- Heated upper cooking face of a contact grill, at least 155 mm square; also used face up, with 3 kg of food. 100,000 a year.
- Datum: centre, z 0 on the pan's rim when shut; y rearward, z up, mm.
- Pan: mouth 212 square, walls 12°, 25 deep; rear trough 40 wide, 6.5 deep, to y 133.
- Heater: 6.5 tube, 700 W, loop 124 square, corners R30, ends (±26, 62).
- On the back: limiter, M3 at (±12, −46); fuse 6.5 across; M4 earth; shield, M3 at (±63, ±63), z 17.
- Hinge pins: 10 mm, collars 13 × 2, |x| 42 to 60, axis y 141, z 0. Fixed knuckles fill |x| 25.5 to 48.8.
- At 102° open, a sprung bolt from x −52.5 outward stops it, 5.7 ahead of the axis, 13 to 19.5 below; 30 N. The axis may float up 6.
- Fat leaves on the axis, |x| under 18.
- Cover: 227 inside, with an extension over the hinge 142 wide inside, to y 151.6; 2.9 screws at (±55, −107.5), (±49.5, 111).

Spreading 700 W from a tube over the whole face asks for aluminium, and this many seats ask for a casting: A380, die cast with 2 mm walls through a gate on the front edge, then drilled, tapped and PTFE coated. The heater lies in a cast channel whose lips are staked over it, for contact along the loop.

Fifteen ribs at 12 mm pitch, 2 mm high, give a field of 173 × 184 mm. The border hangs 11 mm, at least 2 mm clear of the pan's walls. Face up, it stands 6 mm above the field and holds the fat, which leaves by a rear channel ending on the hinge axis.

The pins lie in half-open beds that the cover closes, so the casting needs no side cores there. On the left a nose reaches 24 mm from the axis and still meets the bolt by 4.2 mm when the hinge has floated. Its back is bevelled to push the bolt aside when closing.

A rib ties the limiter's seat to the heater's channel, so it feels the hottest metal.

The part in FreeCAD (millimetres):

```python
"""Grill plate."""

import FreeCAD as App
import Part
from FreeCAD import Vector
from math import acos, asin, cos, radians, sin, tan

DRAFT, CAST_DRAFT = 2, 3
CORNER = 77  # centre of all the concentric corners, in x and y
ROOT_R = 0.8
HINGE_Y = 141
OPEN = 102
KNUCKLE_OUT = 48.8
PIN_D = 10
PIN_X = 60
COLLAR_D = 13
COLLAR_T = 2
NOSE_IN, NOSE_OUT, NOSE_L, NOSE_BACK, NOSE_BEVEL = 50.5, 57, 24, 5, 20  # on the lid's left barrel; longer than the hinge floats
STOP_GAP, STOP_DRAFT = 6, 1  # the nose's face lies STOP_GAP off the axis
LID_HALF = 116
LID_WALL = 2.4
TAIL_HALF = 73.5
PLATE_GAP, PLATE_T = 0.6, 2
BORDER_HALF, BORDER_H, BORDER_W, BORDER_SLOPE, FIELD_Z = 103, 11, 2, 9, -5
RIBS, RIB_PITCH, RIB_L, RIB_W, RIB_H = 15, 12, 184, 5.5, 2
WINDOW_Y, WINDOW_OUT, BARREL_R = 119, 49.5, 10
DRAIN_HALF, DRAIN_WALL, DRAIN_H, RAMP_Y, RAMP_L = 18, 3.5, 5.5, 98, 9
CHEEK_END, CHEEK_RUN = 125, 7.5  # the channel's walls run out before the trough's end
LID_SCREWS = [(s * x, y) for s in (-1, 1) for x, y in ((55, -107.5), (49.5, 111))]
SCREW_SINK = 2.6
LOOP_HALF, LOOP_R, LOOP_GAP, TUBE_D, TUBE_Z = 62, 30, 26, 6.5, 5
CHANNEL_H, CHANNEL_WALL, STAKE_H = 8.3, 2, 3.1
STANDS = [(s * 63, t * 63) for s in (-1, 1) for t in (-1, 1)]
STAND_H = 20
BOSS_H = 6.5
FUSE_AT, FUSE_H, FUSE_OFF, FUSE_D = (-29.5, 0), 7, 8.5, 6.5  # clamped in a bed on the plate
EARTH_AT, EARTH_H = (16, 10), 9.5
DISC_PITCH = 24
DISC_Y = -46
TAPS = {3: (0.5, 6.2), 4: (0.7, 7.4)}  # pitch and depth of the blind threads


def slope(angle):
    return tan(radians(angle))


def outline(w, l, r, at, z):
    """A w x l rectangle about a point, its corners rounded to r."""
    x, y = w / 2 - r, l / 2 - r
    corners = [Vector(at[0] + s * x, at[1] + t * y, z) for s, t in ((1, 1), (-1, 1), (-1, -1), (1, -1))]
    if not r:
        return Part.makePolygon(corners + corners[:1])
    arcs = [Part.makeCircle(r, c, Vector(0, 0, 1), 90 * i, 90 * i + 90) for i, c in enumerate(corners)]
    edges = []
    for arc, following in zip(arcs, arcs[1:] + arcs[:1]):
        edges += [arc, Part.makeLine(arc.Vertexes[-1].Point, following.Vertexes[0].Point)]
    return Part.Wire(edges)


def block(w, l, z0, z1, r=0, at=(0, 0), draft=DRAFT):
    """A w x l block at z0 that narrows by its draft toward z1."""
    inset = abs(z1 - z0) * slope(draft)
    near = outline(w, l, r, at, z0)
    far = outline(w - 2 * inset, l - 2 * inset, r - inset if r else 0, at, z1)
    return Part.makeLoft([near, far], True, True)


def span(x0, x1, y0, y1, z0, z1, r=0, draft=DRAFT):
    return block(x1 - x0, y1 - y0, z0, z1, r, ((x0 + x1) / 2, (y0 + y1) / 2), draft)


def round_far_edge(body, z0, radius):
    """Rounds the edges of the face that lies farthest from z0."""
    far = max(body.Faces, key=lambda f: abs(f.CenterOfMass.z - z0))
    return body.makeFillet(radius, far.Edges)


def square(half, z0, z1, draft=DRAFT, edge=0, corner=CORNER):
    """The grill's rounded square, with its far edge rounded."""
    body = block(2 * half, 2 * half, z0, z1, half - corner, draft=draft)
    return round_far_edge(body, z0, edge) if edge else body


def peg(d, z0, z1, at, draft=DRAFT):
    """A boss or core pin, d across at its tip z1."""
    root = d / 2 + (z1 - z0) * slope(draft)
    return Part.makeCone(root, d / 2, z1 - z0, Vector(at[0], at[1], z0))


def across(points, half):
    """A side outline (y, z), drawn out to both sides in x."""
    side = Part.makePolygon([Vector(-half, y, z) for y, z in points + points[:1]])
    return Part.Face(side).extrude(Vector(2 * half, 0, 0))


def both_sides(body):
    return body.fuse(body.mirror(Vector(0, 0, 0), Vector(1, 0, 0)))


def along_loop(section):
    """A section, drawn about the tube's centre, swept along the heater's path."""
    turn = LOOP_HALF - LOOP_R
    bend = turn + LOOP_R * cos(radians(45))
    stops = [
        Vector(x, y, TUBE_Z)
        for x, y in (
            (LOOP_GAP, LOOP_HALF), (turn, LOOP_HALF),
            (LOOP_HALF, turn), (LOOP_HALF, -turn),
            (turn, -LOOP_HALF), (-turn, -LOOP_HALF),
            (-LOOP_HALF, -turn), (-LOOP_HALF, turn),
            (-turn, LOOP_HALF), (-LOOP_GAP, LOOP_HALF),
        )
    ]
    edges = [Part.makeLine(stops[0], stops[1])]
    for i, (s, t) in enumerate(((1, 1), (1, -1), (-1, -1), (-1, 1))):
        start, end, after = stops[2 * i + 1:2 * i + 4]
        edges.append(Part.Arc(start, Vector(s * bend, t * bend, TUBE_Z), end).toShape())
        edges.append(Part.makeLine(end, after))
    path = Part.Wire(edges)
    return path.makePipeShell([section.translated(Vector(LOOP_GAP, LOOP_HALF, TUBE_Z))], True, False)


def tapped_holes(thermostat, stand_h):
    """Each blind thread on a plate's back: x, y, height of its boss, size."""
    return [*[(x, y, stand_h, 3) for x, y in STANDS], *[(x, y, BOSS_H, 3) for x, y in thermostat], (*FUSE_AT, FUSE_H, 3), (*EARTH_AT, EARTH_H, 4)]


DISC_SCREWS = [(s * DISC_PITCH / 2, DISC_Y) for s in (-1, 1)]


def flat(points):
    return [Vector(0, y, z) for y, z in points]


def plate_back(thermostat, stand_h):
    """Heater channel, fuse bed and bosses. The lips stand upright as cast, and are staked over the whole tube."""
    r, top = TUBE_D / 2, CHANNEL_H - TUBE_Z
    lip = r + top * slope(CAST_DRAFT)
    out, root = lip + CHANNEL_WALL, lip + CHANNEL_WALL + CHANNEL_H * slope(CAST_DRAFT)

    # rounded root of the wall
    lean = radians(CAST_DRAFT)
    foot = root + ROOT_R * (1 - sin(lean)) / cos(lean)
    root_arc = [
        (foot - ROOT_R * cos(a), ROOT_R - TUBE_Z - ROOT_R * sin(a))
        for a in (radians(90), (radians(90) + lean) / 2, lean)
    ]

    # staked lip, pressed onto the tube
    inner, low, high = out - 3.7, top - 1.8, top + 1
    a0, a1 = acos(inner / r), asin(low / r)
    tube_arc = [(r * cos(a), r * sin(a)) for a in (a0, (a0 + a1) / 2, a1)]

    wall = [
        Part.Arc(*flat(root_arc)).toShape(),
        *Part.makePolygon(flat([root_arc[-1], (out, top), (out, high), (inner, high), tube_arc[0]])).Edges,
        Part.Arc(*flat(tube_arc)).toShape(),
        *Part.makePolygon(flat([tube_arc[-1], (r + low * slope(CAST_DRAFT), low), (r, 0)])).Edges,
    ]
    edges = [
        *wall,
        Part.Arc(*flat([(r, 0), (0, -r), (-r, 0)])).toShape(),
        *[edge.mirror(Vector(0, 0, 0), Vector(0, 1, 0)) for edge in reversed(wall)],
        Part.makeLine(*flat([(-foot, -TUBE_Z), (foot, -TUBE_Z)])),
    ]
    section = Part.Wire(Part.sortEdges(edges)[0])

    fuse_x, fuse_y = FUSE_AT
    back = (
        along_loop(section)
        .cut(block(2 * LOOP_GAP + 10, 20, CHANNEL_H + STAKE_H, 0, at=(0, LOOP_HALF), draft=CAST_DRAFT))
        .fuse(span(fuse_x - FUSE_OFF - FUSE_D / 2 - 1.7, fuse_x, fuse_y - 7, fuse_y + 7, 0, FUSE_H - FUSE_D / 2 - 0.5, 1, CAST_DRAFT))
        .cut(Part.makeCylinder(FUSE_D / 2, 15, Vector(fuse_x - FUSE_OFF, fuse_y - 7.5, FUSE_H - FUSE_D / 2), Vector(0, 1, 0)))
    )
    return back.fuse([peg(2 * d + 0.2, 0, h, (x, y)) for x, y, h, d in tapped_holes(thermostat, stand_h)])


def heat_rib(end):
    """Ties a thermostat to the heater's channel, so that it feels the hottest metal."""
    return span(-2.5, 2.5, TUBE_D / 2 + 1 - LOOP_HALF, end, 0, BOSS_H, draft=CAST_DRAFT)


def threads(thermostat, stand_h):
    holes = []
    for x, y, h, d in tapped_holes(thermostat, stand_h):
        pitch, deep = TAPS[d]
        top, down = Vector(x, y, h), Vector(0, 0, -1)
        thread = Part.makeCylinder(d / 2, deep, top, down)
        core = Part.makeCylinder((d - pitch) / 2, deep + 1.6 * pitch, top, down)
        holes.append(thread.fuse(core))
    return holes


def pin_bed(r, x0, x1):
    """A round-bottomed groove along the hinge's axis, open to the plate's back."""
    y = HINGE_Y
    groove = Part.Wire([
        Part.Arc(*flat([(y + r, 0), (y, -r), (y - r, 0)])).toShape(),
        *Part.makePolygon(flat([(y - r, 0), (y - r - 0.5, 10), (y + r + 0.5, 10), (y + r, 0)])).Edges,
    ])
    return (
        Part.Face(groove)
        .extrude(Vector(TAIL_HALF, 0, 0))
        .common(span(x0, x1, CORNER, 2 * HINGE_Y, PLATE_T, -BARREL_R, draft=CAST_DRAFT))
    )


def plate_hollow():
    return square(BORDER_HALF - PLATE_T, PLATE_T, FIELD_Z + PLATE_T, BORDER_SLOPE, 1.5)


def barrel_rooms():
    bed, room = pin_bed(PIN_D / 2 + 0.05, KNUCKLE_OUT - 2, PIN_X), pin_bed(COLLAR_D / 2 + 0.5, PIN_X - COLLAR_T - 0.7, PIN_X + 8)
    return both_sides(bed.fuse(room))


def screw_seats():
    return [
        peg(6.8, 0, SCREW_SINK, at, 5).fuse(peg(3.5, SCREW_SINK, SCREW_SINK + PLATE_T, at, 5))
        for at in LID_SCREWS
    ]


def slot(l, w, z):
    """A round-ended outline along y."""
    r, y = w / 2, (l - w) / 2
    return Part.Wire([
        Part.makeCircle(r, Vector(0, y, z), Vector(0, 0, 1), 0, 180),
        Part.makeLine(Vector(-r, y, z), Vector(-r, -y, z)),
        Part.makeCircle(r, Vector(0, -y, z), Vector(0, 0, 1), 180, 360),
        Part.makeLine(Vector(r, -y, z), Vector(r, y, z)),
    ])


half, arm = LID_HALF - LID_WALL - PLATE_GAP, TAIL_HALF - LID_WALL - PLATE_GAP
crest = BORDER_HALF - BORDER_H * slope(BORDER_SLOPE) - BORDER_W
back = Vector(0, 0, FIELD_Z + PLATE_T)

inset = RIB_H * slope(15)
rib = Part.makeLoft([slot(RIB_L, RIB_W, 0), slot(RIB_L - 2 * inset, RIB_W - 2 * inset, -RIB_H)], True, True)
rib = round_far_edge(rib, 0, 1)

barrel = (
    Part.makeCylinder(BARREL_R, TAIL_HALF, Vector(0, HINGE_Y, 0), Vector(1, 0, 0))
    .common(span(WINDOW_OUT, arm, CORNER, 2 * HINGE_Y, 0, -2 * BARREL_R, draft=CAST_DRAFT))
)
end_arcs = [e for e in barrel.Edges if e.BoundBox.ZLength > 1]
barrel = (
    barrel.makeFillet(5, [max(end_arcs, key=lambda e: e.CenterOfMass.x)])
    .fuse(span(NOSE_OUT - 2.8, NOSE_OUT + 0.2, BORDER_HALF - 1, HINGE_Y - PIN_D / 2 - 0.5, PLATE_T, 10, draft=CAST_DRAFT))  # stiffens the arm
)

# meets the sprung bolt
lean, tip = OPEN - 90 + STOP_DRAFT, HINGE_Y + NOSE_L
face = [(HINGE_Y + y, y * slope(lean) - STOP_GAP / cos(radians(lean))) for y in (6, NOSE_L)]
nose = (
    across([*face, (tip, PLATE_T), (HINGE_Y + 6, PLATE_T)], TAIL_HALF)
    .common(span(-NOSE_OUT, -NOSE_IN, CORNER, tip, PLATE_T, -BARREL_R, draft=CAST_DRAFT))
    .fuse(span(-NOSE_OUT, -NOSE_IN, HINGE_Y + 6, tip, PLATE_T, NOSE_BACK, draft=NOSE_BEVEL))  # the bevelled back, which pushes the bolt aside
)

flange = (
    span(-arm, arm, HINGE_Y + BARREL_R - 60, HINGE_Y + BARREL_R, 0, PLATE_T, 4.2, draft=0)
    .fuse(square(half, 0, PLATE_T, draft=0))
    .cut(span(-WINDOW_OUT, WINDOW_OUT, WINDOW_Y, WINDOW_Y + 60, 0, PLATE_T, draft=0))
    .fuse(span(-DRAIN_HALF, DRAIN_HALF, 0, HINGE_Y, 0, PLATE_T, draft=0))
    .removeSplitter()
)
inner_corners = App.BoundBox(-arm - 1, half - 1, -1, arm + 1, WINDOW_Y + 1, PLATE_T + 1)
flange = flange.makeFillet(
    1, [e for e in flange.Edges if e.BoundBox.ZLength > PLATE_T / 2 and inner_corners.isInside(e.CenterOfMass)]
)

border_root = App.BoundBox(-BORDER_HALF - 1, -BORDER_HALF - 1, -0.5, BORDER_HALF + 1, BORDER_HALF + 1, 0.5)
plate = flange.fuse(square(BORDER_HALF, 0, -BORDER_H, BORDER_SLOPE)).removeSplitter()
plate = (
    plate.makeFillet(ROOT_R, [e for e in plate.Edges if border_root.isInside(e.BoundBox)])
    .cut(square(crest, -BORDER_H, FIELD_Z, BORDER_SLOPE, 1.5))
    .removeSplitter()
)
rim = min(plate.Faces, key=lambda f: f.CenterOfMass.z)
plate = plate.makeFillet(0.8, rim.Edges).cut(plate_hollow())

# drain channel
sides = [(RAMP_Y, FIELD_Z), (RAMP_Y + 4, -DRAIN_H), (CHEEK_END, -DRAIN_H), (CHEEK_END + CHEEK_RUN, 0), (RAMP_Y, 0)]
ramp = [(RAMP_Y, FIELD_Z), (RAMP_Y + RAMP_L, 0)]
floor = DRAIN_HALF - DRAIN_WALL + BORDER_H * slope(5)
plate = (
    plate.fuse(across(sides, DRAIN_HALF).common(span(-DRAIN_HALF, DRAIN_HALF, CORNER, HINGE_Y, 0, -BORDER_H, draft=5)))
    .fuse(
        across([*ramp, *[(y - 0.6, z + PLATE_T) for y, z in ramp[::-1]]], DRAIN_HALF)
        .common(block(2 * DRAIN_HALF, 2 * HINGE_Y, FIELD_Z, PLATE_T))
    )
    .cut(
        across([*ramp, (2 * HINGE_Y, 0), (2 * HINGE_Y, -BORDER_H), (RAMP_Y - 1, -BORDER_H)], DRAIN_HALF)
        .common(block(2 * floor, 4 * HINGE_Y, -BORDER_H, 0, draft=5))
    )
    .removeSplitter()
)

ribs = [rib.translated(Vector((i - (RIBS - 1) / 2) * RIB_PITCH, 0, FIELD_Z)) for i in range(RIBS)]
plate = (
    plate.fuse(ribs)
    .fuse(both_sides(barrel))
    .fuse(nose)
    .removeSplitter()
    .cut(barrel_rooms())
    .fuse([peg(10, PLATE_T, SCREW_SINK + PLATE_T, at, CAST_DRAFT) for at in LID_SCREWS])
    .cut(screw_seats())
    .removeSplitter()
    .fuse(plate_back(DISC_SCREWS, STAND_H).removeSplitter().translated(back))
    .fuse(block(DISC_PITCH, 4.4, 0, BOSS_H, at=(0, DISC_Y), draft=CAST_DRAFT).translated(back))  # the thermostat's seat
    .fuse(heat_rib(DISC_Y + 8.5).translated(back))
    .removeSplitter()
)
plate = plate.cut([hole.translated(back) for hole in threads(DISC_SCREWS, STAND_H)])

result = plate.removeSplitter()
Part.show(result)
```
